This gear drives the spindle of a fine positioning actuator and carries its position disc. Measure from the bearing face it clamps against.

- Spindle: 8 mm, with a 2 mm wide key standing 4.8 mm from the axis. A 13 mm ring nut clamps the gear at 11.7 mm.
- Pinion: 32 teeth, module 0.3, 20°, on 19.8 mm centres, spanning 10.0 to 13.4 mm.
- Ratio 3.125:1; torque up to 91 mN m, speed up to 820 rpm.
- Glass disc: 12 mm bore, 22 mm outside, 0.5 mm thick, its near face at 6.2 mm; true to the spindle.
- A still ring of 13.2 mm bore surrounds the shaft between the disc and the bearing.
- At assembly, the disc's index must be settable to within 60° of any wanted angle.
- The spindle must be held still while the ring nut is tightened.
- Housing bore 34.2 mm. 900 a year.

The ratio gives 100 teeth, so the pitch circle is 30 mm and the tip 30.6 mm, inside the 34.2 mm housing. The tooth force is only 91 / 15 = 6 N. Brass C360 carries that and cuts cleanly at module 0.3.

I turn hub, disc seat and bore in one chucking, which keeps the glass disc true to the spindle. The hub is 12 mm for the disc's bore and passes the still ring with 0.6 mm to spare. A 14 mm step sets the disc's position.

Three keyways, 120° apart, let the wheel go on in thirds of a turn, so the index always comes within 60° of its target. They leave 0.9 mm of hub wall at their corners.

The rim is 3 mm wide. A 25 mm recess, 1.5 mm deep, sinks the ring nut partly into it. Two 2.5 mm holes, 10 mm from the axis, take a pin spanner that holds the spindle.

The part in CadQuery (millimetres):

```python
"""Wheel. The bearing face lies at z = 42, and the brief's distances run down from it, toward -z."""

import math
import cadquery as cq

EDGE = 0.3
SLIP = 0.02
BEARING_BORE = 8
BEARING_FROM = 42
MODULE = 0.3
WHEEL_TEETH = 100
BACKLASH = 0.03
WHEEL_FROM, WHEEL_W, WHEEL_RECESS_D, WHEEL_RECESS, WHEEL_HUB_D, WHEEL_STEP_D = 28.8, 3, 25, 1.5, 12, 14
WHEEL_HOLE_D, WHEEL_HOLE_OUT = 2.5, 10  # a pin spanner holds the spindle while the ring nut is tightened
KEY_W = 2
KEYWAY_TO = 5
KEYWAYS = 3  # the wheel goes on by the one that puts the disc's index nearest to its wanted angle
DISC_FROM = 35.3


def sin(degrees):
    return math.sin(math.radians(degrees))


def cos(degrees):
    return math.cos(math.radians(degrees))


def polar(radius, angle):
    """A point so far out along a direction."""
    return (radius * cos(angle), radius * sin(angle))


def spur(teeth, first, z):
    """Involute teeth at 20 degrees; the first tooth's middle lies at that angle."""
    pitch = MODULE * teeth / 2
    base, root, tip = pitch * cos(20), pitch - 1.25 * MODULE, pitch + MODULE
    involute = lambda r: math.degrees(math.tan(a := math.acos(min(base / r, 1))) - a)
    half = lambda r: 90 / teeth - math.degrees(BACKLASH / 2 / pitch) + involute(pitch) - involute(r)
    outline = cq.Workplane("XY", origin=(0, 0, z)).moveTo(*polar(root, first - half(root)))
    for k in range(teeth):
        middle = first + 360 * k / teeth
        if k:
            outline = outline.lineTo(*polar(root, middle - half(root)))
        outline = (
            outline.threePointArc(polar(pitch, middle - half(pitch)), polar(tip, middle - half(tip)))
            .lineTo(*polar(tip, middle + half(tip)))
            .threePointArc(polar(pitch, middle + half(pitch)), polar(root, middle + half(root)))
        )
    return outline.close()


WHEEL_TO = WHEEL_FROM + WHEEL_W
WHEEL_HOLES = [(0, side * WHEEL_HOLE_OUT) for side in (-1, 1)]
WHEEL_HUB = [(WHEEL_STEP_D / 2, WHEEL_TO), (WHEEL_STEP_D / 2, DISC_FROM), (WHEEL_HUB_D / 2, DISC_FROM), (WHEEL_HUB_D / 2, BEARING_FROM - EDGE), (WHEEL_HUB_D / 2 - EDGE, BEARING_FROM)]

hub = (
    cq.Workplane("XZ")
    .polyline([(0, WHEEL_TO)] + WHEEL_HUB + [(0, BEARING_FROM)])
    .close()
    .revolve(360, (0, 0, 0), (0, 1, 0))
)
keyway = cq.Workplane("XY").box(KEYWAY_TO, KEY_W, BEARING_FROM, centered=(False, True, False))

wheel = (
    spur(WHEEL_TEETH, 180 / WHEEL_TEETH, WHEEL_FROM)
    .extrude(WHEEL_W)
    .union(hub)
    .faces("<Z")
    .workplane()
    .pushPoints(WHEEL_HOLES)
    .hole(WHEEL_HOLE_D, WHEEL_W)
    .faces("<Z")
    .workplane()
    .hole(WHEEL_RECESS_D, WHEEL_RECESS)
    .faces(">Z")
    .workplane()
    .cskHole(BEARING_BORE + SLIP, BEARING_BORE + SLIP + 2 * EDGE, 90)
)
for k in range(KEYWAYS):
    wheel = wheel.cut(keyway.rotate((0, 0, 0), (0, 0, 1), 360 * k / KEYWAYS))

result = wheel
```
